Half of an underwater vehicle's six ducted thrusters need a right-handed propeller, 3,000 a year. It is driven at up to 3,800 rpm with 0.5 N m, 0.65 N m at peak, for about 50 N of thrust, and must also work in reverse. The motor's rotor is a drum 35 mm across and 27.5 mm long with two M3 threads, 9 mm either side of the axis, in its flat downstream face; measured from that face, the duct has narrowed to 78 mm bore 3.5 mm upstream, and a fixed tail cone begins 5.5 mm downstream. It runs in sea water with sand and weed.

The rotor reaches into the propeller's own length, so the hub becomes a cup that slips over the last 14 mm of the drum. Its bore opens from 35.2 to 35.7 mm, which is also the mould's draft, and its 2 mm floor is clamped by the two M3 screws. They carry the torque: 0.65 N m over 18 mm is 36 N each.

Three blades reach 76 mm across and leave 1 mm to the duct at their rear edge. A pitch of 85 mm moves water at up to 0.085 × 3,800 / 60 = 5.4 m/s. The blade sections are alike fore and aft, because reverse counts as much as ahead; measured square to the blade, edges are 0.8 mm thick, and the middle goes from 2.2 mm near the hub to 1.6 mm at the tip.

I mould it in polycarbonate, which bends before it breaks on a stone. At 22 mm radius each blade covers 18 mm of the 46 mm of circumference that it has. The blades don't hide one another along the axis, and a plain two-part mould opens without slides.

The part in CadQuery (millimetres):

```python
"""Right propeller. Z points upstream along the axis; the drum's downstream face lies at z = -35.5."""

from math import pi
import cadquery as cq

CLEAR = {2: 2.4, 2.5: 2.9, 3: 3.4, 4: 4.5, 5: 5.5}
SHELL = 2
RING_D = 35
ROTOR_END = -35.5
HUB_SCREW = 9
PROP_D, PROP_PITCH, BLADES, BLADE_Z, BLADE_EDGE, HUB_R, HUB_TOP = 76, 85, 3, -29.5, 0.9, 19.6, -21.5
BLADE_ROWS = [(15, 15, 3), (22, 18, 2.6), (30, 17, 2.1), (39, 12, 1.6)]  # radius, width across the axis, thickness along it


def blade_slope(radius, hand):
    """Rise over run of the blade's chord, for one pitch from hub to tip."""
    return hand * PROP_PITCH / (2 * pi * max(radius, HUB_R - 2))


hand = 1

sections = []
for radius, width, thickness in BLADE_ROWS:
    y, rise, edge = width / 2, blade_slope(radius, hand) * width / 2, BLADE_EDGE / 2
    foil = (
        cq.Workplane("YZ", origin=(radius, 0, 0))
        .moveTo(-y, BLADE_Z - rise + edge)
        .threePointArc((0, BLADE_Z + thickness / 2), (y, BLADE_Z + rise + edge))
        .lineTo(y, BLADE_Z + rise - edge)
        .threePointArc((0, BLADE_Z - thickness / 2), (-y, BLADE_Z - rise - edge))
        .close()
    )
    sections.append(foil.val())

tip = cq.Workplane("XY").circle(PROP_D / 2).extrude(50, both=True).rotate((0, 0, 0), (0, 0, 1), 180)
blade = cq.Workplane(obj=cq.Solid.makeLoft(sections)).intersect(tip)

screw = (
    cq.Workplane("XZ")
    .polyline([
        (0, ROTOR_END - SHELL),
        (HUB_R - 0.1, ROTOR_END - SHELL),
        (HUB_R, BLADE_Z),
        (HUB_R - 0.1, HUB_TOP),
        (0, HUB_TOP),
    ])
    .close()
    .revolve(360, (0, 0, 0), (0, 1, 0))
    .rotate((0, 0, 0), (0, 0, 1), 60)
)
for k in range(BLADES):
    screw = screw.union(blade.rotate((0, 0, 0), (0, 0, 1), 360 * k / BLADES))

bore = cq.Solid.makeCone(
    RING_D / 2 + 0.1, RING_D / 2 + 0.35, HUB_TOP - ROTOR_END, pnt=cq.Vector(0, 0, ROTOR_END)
)
screw_holes = (
    cq.Workplane("XY", origin=(0, 0, ROTOR_END))
    .pushPoints([(HUB_SCREW, 0), (-HUB_SCREW, 0)])
    .circle(CLEAR[3] / 2)
    .extrude(-SHELL)
)
screw = screw.cut(cq.Workplane(obj=bore)).cut(screw_holes)

result = screw
```
